Please design the end fitting that links a tilt actuator's push rod to the table of a solar tracker. One goes on each machine, 300 a year.

The datum is the pin's axis. The pin is 20 mm thick and runs in a polymer-lined bush, 23 mm outside and 30 mm long, which this part carries. Two ears hold the pin; they are 36 mm apart and reach 50 mm from its axis. The rafter's underside is 40 mm above the axis, and the rod swings about 38 degrees beneath it.

The rod's end face lies 65 mm below the pin. It has an M24 x 1.5 thread, 29 mm deep. At assembly the pin's direction must be set parallel to the actuator's trunnions and then fixed, and there is room for a 12 mm nut between ears and rod.

Wind pulls with 17.5 kN and pushes with 13 kN. Expect rain and dust.

Setting the pin's direction calls for a threaded shank: the eye is turned until it lines up, then a 12 mm nut locks it against the rod. The shank is M24 x 1.5 and enters the rod by 25 mm, which leaves 4 mm of thread depth for adjustment.

The head is 35 mm wide, 0.5 mm clear of each ear. It is rounded to 20 mm radius about the pin, so it swings well below the rafter. It ends 30 mm below the pin, and the slimmer shank passes out between the ears.

The weakest place is the 21.6 mm relief behind the thread: 17.5 kN over 366 mm² is 48 MPa. Beside the bush it is 29 MPa. C45 has plenty in hand.

The blank is sawn from flat bar, the shank turned and threaded, the head rounded and its bore reamed to 23 mm. A bevel at one mouth guides the bush in. Zinc plating keeps off rust.

CAD program (FreeCAD, mm):

```python
"""Rod eye."""

import FreeCAD as App
import Part
from FreeCAD import Vector

BUSH_LEAD_IN = 0.8
ROD_PIN_D = 20
ROD_EAR_R = 50
ROD_THREAD = 25
EYE_THREAD = 24
EYE_NECK, EYE_W, EYE_D = 30, 35, 40
EYE_OUT = ROD_EAR_R + 15
EYE_BUSH = (ROD_PIN_D, 23, 30)
X = Vector(1, 0, 0)
Z = Vector(0, 0, 1)


def spot(x, y, z, way=Z):
    """A place on a face; its z points out of the face."""
    return App.Placement(Vector(x, y, z), App.Rotation(Z, way))


def lead_in(shape, spots, d, size):
    """Chamfers the mouths of bores."""
    cone = Part.makeCone(d / 2 - size, d / 2 + size, 2 * size, Vector(0, 0, -2 * size))
    return shape.cut([cone.transformed(place.toMatrix()) for place in spots])


def half_section(*points):
    """The (r, z) outline of a turned piece."""
    corners = [Vector(x, 0, z) for x, z in points]
    return Part.Face(Part.makePolygon(corners + corners[:1]))


r, end = EYE_THREAD / 2, -EYE_OUT - ROD_THREAD

x, y = -EYE_W / 2, EYE_D / 2
arc = Part.Arc(Vector(x, y, 0), Vector(x, 0, y), Vector(x, -y, 0)).toShape()
sides = Part.makePolygon([
    Vector(x, -y, 0),
    Vector(x, -y, -EYE_NECK),
    Vector(x, y, -EYE_NECK),
    Vector(x, y, 0),
])
p = Part.Face(Part.Wire([arc] + sides.Edges)).extrude(X * EYE_W)
p = p.cut(Part.makeCylinder(EYE_BUSH[1] / 2, EYE_W + 2, Vector(x - 1, 0, 0), X))

shank = half_section((0, end), (r - 1.2, end), (r, end + 1.2), (r, -EYE_NECK - 3), (r - 1.2, -EYE_NECK - 3), (r - 1.2, -EYE_NECK), (0, -EYE_NECK))
p = p.fuse(shank.revolve(Vector(0, 0, 0), Z, 360)).removeSplitter()
p = lead_in(p, [spot(EYE_W / 2, 0, 0, X)], EYE_BUSH[1], BUSH_LEAD_IN)

result = p
Part.show(result)
```
